- Holds the lead-screw motor that drives a plate loader's carriage, and is the carriage's rear stop.
- Datum: x right from the machine's centre plane, y back from the centrifuge's front face, z up from the bench.
- Motor: NEMA 14, 35 mm square, behind the mount. Pilot 22 mm across and 2 high; four M3 threads 5 deep on a 26 mm square. Its 6 mm screw runs forward at x -52, z 23.5.
- Base plate: z 0 to 5, with two countersunk M3 clearance holes from below at x -59 and -45, y 36.
- The carriage's 17 mm square nut lug, centred on the screw, must stop at y 32.
- The rest of the carriage passes at x -32 and beyond; wires run at x -74.
- A neck at z 18 to 22 joins the lug to the rest of the carriage, its rear face flush with the lug's. A 4 mm radius fills the corner behind it, from x -36 to -32.
- Ceiling at z 42.
- Load: 0.18 N m, and up to 94 N along the screw.
- Dry, under covers. 200 a year.

The worst load is 94 N, 18.5 mm above the base. An 8 mm thick block centred on the base's holes gives the screws a 4 mm lever: 94 x 18.5 / 4 = 435 N, or about 220 N each. M3 screws in aluminium carry that, so a plain milled block of 6061 does the job without a foot.

The block is 36 mm wide, just over the motor's flange, and its side stays 2 mm clear of the passing carriage. It reaches z 41.5, under the ceiling. Its front face at y 32 is the stop.

A plain front right edge would spoil that stop. At x -34 the radius behind the carriage's neck stands 4 - √(4² - 2²) = 0.54 mm proud of the lug's face, so the carriage would land on this edge and the lug halt at y 31.5. A 10 mm cutter, centred at x -32 and z 20, therefore sinks a relief 1 mm deep into the edge, which leaves 0.46 mm. At the neck's top and bottom, 2 mm from the cutter's centre, the relief reaches x -32 - √(5² - 2²) = -36.6, past the start of the radius at -36. It stays 3.4 mm clear of the motor screws' heads.

In the rear face, a 22.2 mm recess 3 mm deep centres the motor by its pilot. Behind it an 8.5 mm hole passes the screw. Four countersunk M3 screws enter from the front: a 12 mm screw leaves 4 mm in the motor's 5 mm threads. The base threads end at z 11.5, below the pilot recess.

The part in CadQuery (millimetres):

```python
"""Y motor mount."""

import cadquery as cq

PLINTH = 42
AXIS_Y = 168
SWING_R = 70
HANGER_X = 74
INDEX_AT = (HANGER_X + 3, AXIS_Y - SWING_R)
LIP = 5
STAGE_Y = -100
TRANSFER = INDEX_AT[1] - STAGE_Y  # from the stage to the bucket
REACH = TRANSFER + 2
Y_SCREW_X, Y_SCREW_Z, Y_NUT = -52, 23.5, (-176, -168)
Y_MOUNT = (Y_NUT[1] + REACH, Y_NUT[1] + REACH + 8)

front = cq.Workplane("XZ", origin=(Y_SCREW_X, Y_MOUNT[0], Y_SCREW_Z))
back = cq.Workplane("ZX", origin=(Y_SCREW_X, Y_MOUNT[1], Y_SCREW_Z))
foot = cq.Workplane("XY", origin=(Y_SCREW_X, sum(Y_MOUNT) / 2, 0))

result = (
    cq.Workplane("XY", origin=(Y_SCREW_X, Y_MOUNT[0], LIP))
    .box(36, Y_MOUNT[1] - Y_MOUNT[0], PLINTH - 0.5 - LIP, centered=(True, False, False))
    .copyWorkplane(back)
    .cboreHole(8.5, 22.2, 3)
    # Clearance holes, countersunk for flat heads.
    .copyWorkplane(front)
    .rarray(26, 26, 2, 2)
    .cskHole(3.4, 2 * 1.12 * 3, 90)
    # Relief for the radius behind the carriage's neck, by a 10 mm cutter.
    .copyWorkplane(front)
    .pushPoints([(-32 - Y_SCREW_X, 20 - Y_SCREW_Z)])
    .circle(10 / 2)
    .cutBlind(-1)
    # tapped from below
    .copyWorkplane(foot)
    .pushPoints([(-7, 0), (7, 0)])
    .circle(3 / 2)
    .cutBlind(10 + 1.5)
)
```
